A 400 g battery pack, 138 × 75 × 19 mm, lies on the inside of a tester's rear wall. Something has to keep it there when the tester falls 1 m; count on 300 g, or about 1,180 N straight off the wall.

Measure from the pack's centre, with x along its length and height h from the wall. Four threaded bosses for M3 screws stand at (±45, ±46), with tops at h = 10. Two foam strips, 100 × 10 × 2 mm, lie along x on the pack at y = ±26.5 and must be squeezed to 1.3 mm. Relays begin at h = 24.8 and must not be hit. A fence on the wall already stops the pack from sliding. The pack must come out with a screwdriver. Volume is 2,000 a year, without a press tool.

I bridge the pack across its short side, because a 75 mm span bends far less than 138 mm. The shape is a hat in aluminium 5052-H32, laser cut and bent on a press brake.

The legs stand 76.2 mm apart inside, 0.6 mm clear of the pack on each side. Their inner height of 10.3 mm puts the lid's underside at h = 20.3, which squeezes the foam to 1.3 mm.

Each strip pushes with 590 N, 19.5 mm inside the screws. The feet are held at only four points, so I don't count on them to keep the lid's ends level. Treated as simply supported at the screws, a lid 104 mm wide and 1.52 mm thick would see 590 × 19.5 / 40 = 287 MPa. Yield is about 193 MPa, so that lid could stay bent, and it could spring more than 5 mm, into the relays. I therefore use 2 mm sheet. It sees 590 × 19.5 / 69.3 = 166 MPa and springs about 2.4 mm. The margin is thin, so a drop test must confirm it.

The lid's top lies 2.5 mm from the relays, as room to spring. The feet have 3.4 mm holes for the M3 screws. Inside bend radii are 2 mm.

CAD program (CadQuery, mm):

```python
"""Retainer. A hat over the battery; its feet stand on z = 0, which is h = 10, and z rises away from the wall."""

import cadquery as cq

HALF = 30  # from the case's seam to the rear wall's outer face; RETAINER_Z, the bosses' tops, counts from the seam too
WALL = 2.5
FLOOR = HALF - WALL
PACK_T = 19
PACK_FOAM_SQUEEZED = 1.3
RETAINER_W, RETAINER_T, RETAINER_R, RETAINER_SPAN, RETAINER_L, RETAINER_Z = 104, 2, 2, 76.2, 101, 17.5
RETAINER_H = RETAINER_Z - (FLOOR - PACK_T - PACK_FOAM_SQUEEZED)
RETAINER_HOLES = [(x, y) for y in (-46, 46) for x in (-45, 45)]

foot, leg, t = RETAINER_L / 2, RETAINER_SPAN / 2, RETAINER_T
half = [(foot, 0), (foot, t), (leg + t, t), (leg + t, RETAINER_H + t)]
under = [(leg, RETAINER_H), (leg, 0)]
section = [*under, *half, *[(-y, z) for y, z in (under + half)[::-1]]]

p = cq.Workplane("YZ").polyline(section).close().extrude(RETAINER_W / 2, both=True)
for corners, r in (((half[2], under[0]), RETAINER_R), ((half[3], under[1]), RETAINER_R + t)):
    p = (
        p.edges("|X")
        .filter(lambda e: any(abs(abs(e.Center().y) - y) + abs(e.Center().z - z) < 0.01 for y, z in corners))
        .fillet(r)
    )

p = (
    p.copyWorkplane(cq.Workplane("XY", origin=(0, 0, t)))
    .pushPoints(RETAINER_HOLES)
    .hole(2 * 1.7)
)

result = p
```
